This cover closes the belt drive on the side of a robot's forearm against spatter and fingers. From a datum 640 mm behind the wrist axis, x forward and y up, the forearm's flat face is bounded by arcs of 48 mm radius about (240, −48), 200 about (337, 104), 50 about (640, 0) and a hollow 200 about (323, 200), joined by tangents. M4 threads lie at (198.5, −48), (304, −89.5), (409, −80.5), (502, −65.8), (600, −50.4), (683.5, 0), (590, 35.7), (492, 19.1), (399, 3.4) and (293, −6.5). A 48 mm pulley at (640, 0) rises 15 mm above the face; a smaller one at (348, −54) rises 13 mm. The arm must stay slim, so 22 mm above the face is the limit. 3,000 are needed each year.

The larger pulley sets the height. With 19 mm outside and a 2.5 mm wall, 16.5 mm remains inside, which clears the pulley by 1.5 mm and stays within the 22 mm limit.

A lid 498 mm long with a curved rim and ten screw places would take long to mill from solid. At 3,000 a year it is die cast in aluminium A380, with 2.5° of draft on the sides. The rim follows the forearm's face, so the two outlines run flush.

The upper edge is bevelled over its last 9 mm of height, which takes off the corner that would meet a fixture first.

Each screw has a notch in the side wall and a lug 4 mm thick with a 4.5 mm hole. An M4 head then ends 8 mm above the face, well below the top of the cover, and a straight driver reaches it.

The model, in CadQuery:

```python
"""Right belt cover."""

from math import acos, atan2, cos, hypot, radians, sin, tan
import cadquery as cq

CLEAR = 4.5
FOREARM_LENGTH = 640
COVER_WALL = 2.5
COVER_LUG = 4
BEAM_REAR, BEAM_KNEE = (240, -48, 48), 337
RIGHT_BEAM = [BEAM_REAR, (BEAM_KNEE, 104, 200), (FOREARM_LENGTH, 0, 50), (BEAM_KNEE - 14, 200, -200)]
RIGHT_COVER_H = 19
BEVEL = 9


def straights(circles, grow=0):
    """The straights of a band laid anticlockwise round circles (x, y, r); a negative r is a hollow corner."""
    lines = []
    for (x0, y0, r0), (x1, y1, r1) in zip(circles, circles[1:] + circles[:1]):
        angle = atan2(y1 - y0, x1 - x0) - acos((r0 - r1) / hypot(x1 - x0, y1 - y0))
        out = cq.Vector(cos(angle), sin(angle))
        lines.append((cq.Vector(x0, y0) + out * (r0 + grow), cq.Vector(x1, y1) + out * (r1 + grow)))
    return lines


def outline(circles, z, grow=0):
    """The wire of that band at height z, grown all round by grow."""
    lines = straights(circles, grow)
    sketch = cq.Workplane("XY", origin=(0, 0, z)).moveTo(lines[0][0].x, lines[0][0].y)
    for (_, b), (c, _) in zip(lines, lines[1:] + lines[:1]):
        sketch = sketch.lineTo(b.x, b.y).tangentArcPoint((c.x, c.y), relative=False)
    return sketch.close().val()


def cover_spots(beam):
    """The ten screws round a long cover, each with its direction out to the rim."""
    lines = straights(beam, -6.5)
    spots = [
        ((beam[0][0] - beam[0][2] + 6.5, beam[0][1]), (-1, 0)),
        ((beam[2][0] + beam[2][2] - 6.5, 0), (1, 0)),
    ]
    for (a, b), places in zip(lines, ([304], [409, 502, 600], [590, 492, 399], [293])):
        along = (b - a).normalized()
        spots += [((x, a.y + (b.y - a.y) * (x - a.x) / (b.x - a.x)), (along.y, -along.x)) for x in places]
    return spots


RIGHT_SPOTS = cover_spots(RIGHT_BEAM)


def cover_form(wall=0):
    draft, top = tan(radians(2.5)), RIGHT_COVER_H - wall
    knee = RIGHT_COVER_H - BEVEL - 0.4 * wall
    levels = [(0, 0), (knee, draft * knee), (top, draft * knee + 0.8 * (top - knee))]
    body = cq.Solid.makeLoft([outline(RIGHT_BEAM, z, -wall - lean) for z, lean in levels], True)
    form = (
        cq.Workplane(obj=body)
        .edges()
        .filter(lambda e: min(abs(e.Center().z - knee), abs(e.Center().z - top)) < 1e-3)
        .fillet(5 - wall)
    )
    for (x, y), (out_x, out_y) in RIGHT_SPOTS:
        notch = [(x, y, 4.5), (x + 14 * out_x, y + 14 * out_y, 8)]
        heights = (-1 if wall else COVER_LUG, RIGHT_COVER_H + 1)
        form = form.cut(
            cq.Workplane(
                obj=cq.Solid.makeLoft([outline(notch, z, wall + draft * (z - COVER_LUG)) for z in heights], True)
            )
        )
    return form


holes = (
    cq.Workplane("XY")
    .pushPoints([spot for spot, _ in RIGHT_SPOTS])
    .circle(CLEAR / 2)
    .extrude(COVER_LUG)
)

result = cover_form().cut(cover_form(COVER_WALL)).cut(holes)
```
